This shaft joins a drone's rotor hub to its drive gear, through a plastic tube with a plain bronze bush at each end.

Heights are from the tube's lower face, in mm. The bushes have a bore of 1.53 and fill 0 to 1.5 and 4.05 to 5.55. The gear is acetal, with a hub 3.2 across; its upper face runs 0.02 below the tube, and there is room for it down to -2.92. The rotor hub is acetal too, with a neck 4.4 across whose lower face belongs at 5.70; its socket ends at 8.70. Both parts have a recess 0.3 deep and 1.6 wide at its floor in the face toward the tube, and beyond it a bore of 1.14 for the shaft's end.

Gear and hub must go on at fixed heights without measuring, and never slip at 4.7 N mm. Speed is up to 8,100 rpm. The shaft goes in from one end after the bushes are fitted. Quantity: 800,000 a year, four in each drone.

The shaft passes through finished bushes, yet both ends must grip plastic. A knurl on a plain 1.5 mm shaft would stand proud and score the bores. So I step both ends down to 1.2 mm and knurl them there; the crests, 1.28 mm across, pass through the 1.53 mm bore with room to spare.

The steps also set the heights. The 1.5 mm journal is 6.32 mm long, from -0.32 to 6.00, and its shoulders land on the floors of the two recesses. Gear and hub are pressed on until they stop, which leaves 0.17 mm of end play in all.

Each end is 2.6 mm long with a 0.15 mm chamfer for starting. At 4.7 N mm the thin section sees about 14 MPa in torsion, so wear decides the material and not strength. I use 420 stainless, hardened, with the journal ground to run in bronze. The blanks are turned from bar on sliding-head automatics: reducing the ends in a die would save steel, but it leaves a cone at each step, where gear and hub need a square shoulder to stop on. Turning the two ends down costs only about 0.03 g of steel a shaft.

The part in build123d (millimetres):

```python
"""Rotor shaft. Hardened, its journal ground. Both ends are stepped down and knurled: their crests, 1.28 across, pass clear through the bushes. The knurls aren't drawn.

The tube's lower face is at z = 8.85 here."""

import math
from build123d import *

RIB_DRAFT = 0.6
MOTOR_Z = 5.9
CROWN_ROOT = 1.85
CROWN_WEB = 0.9
THRUST_RING = 0.2
TUBE_FLOOR = 14.4
TUBE_BOTTOM = MOTOR_Z + CROWN_ROOT + CROWN_WEB + THRUST_RING
SHAFT_D = 1.5
SHAFT_END_D = 1.2
SHAFT_END = 2.6
SHAFT_CHAMFER = 0.15
END_FLOAT, SHAFT_LEAD, OIL_FILM = 0.15, 0.3, 0.02
CROWN_TOP, HUB_BOTTOM = TUBE_BOTTOM - OIL_FILM, TUBE_FLOOR + END_FLOAT
JOURNAL = (CROWN_TOP - SHAFT_LEAD, HUB_BOTTOM + SHAFT_LEAD)  # the shoulders that gear and hub are pressed up to
SHAFT_BOTTOM, SHAFT_TOP = JOURNAL[0] - SHAFT_END, JOURNAL[1] + SHAFT_END


def tan(degrees):
    return math.tan(math.radians(degrees))


def boss(at, d, z0, z1, draft=RIB_DRAFT):
    """A round boss or core pin that is d across at z0 and narrows toward z1; a negative draft widens it."""
    plane, length = Plane((*at, z0), z_dir=(0, 0, z1 - z0)), abs(z1 - z0)
    return Solid.make_cone(d / 2, d / 2 - length * tan(draft), length, plane) if draft else Solid.make_cylinder(d / 2, length, plane)


with BuildPart() as shaft:
    add(boss((0, 0), SHAFT_END_D, SHAFT_BOTTOM, SHAFT_TOP, 0))
    chamfer(shaft.edges().filter_by(GeomType.CIRCLE), SHAFT_CHAMFER)
    add(boss((0, 0), SHAFT_D, *JOURNAL, 0))

result = shaft.part
```
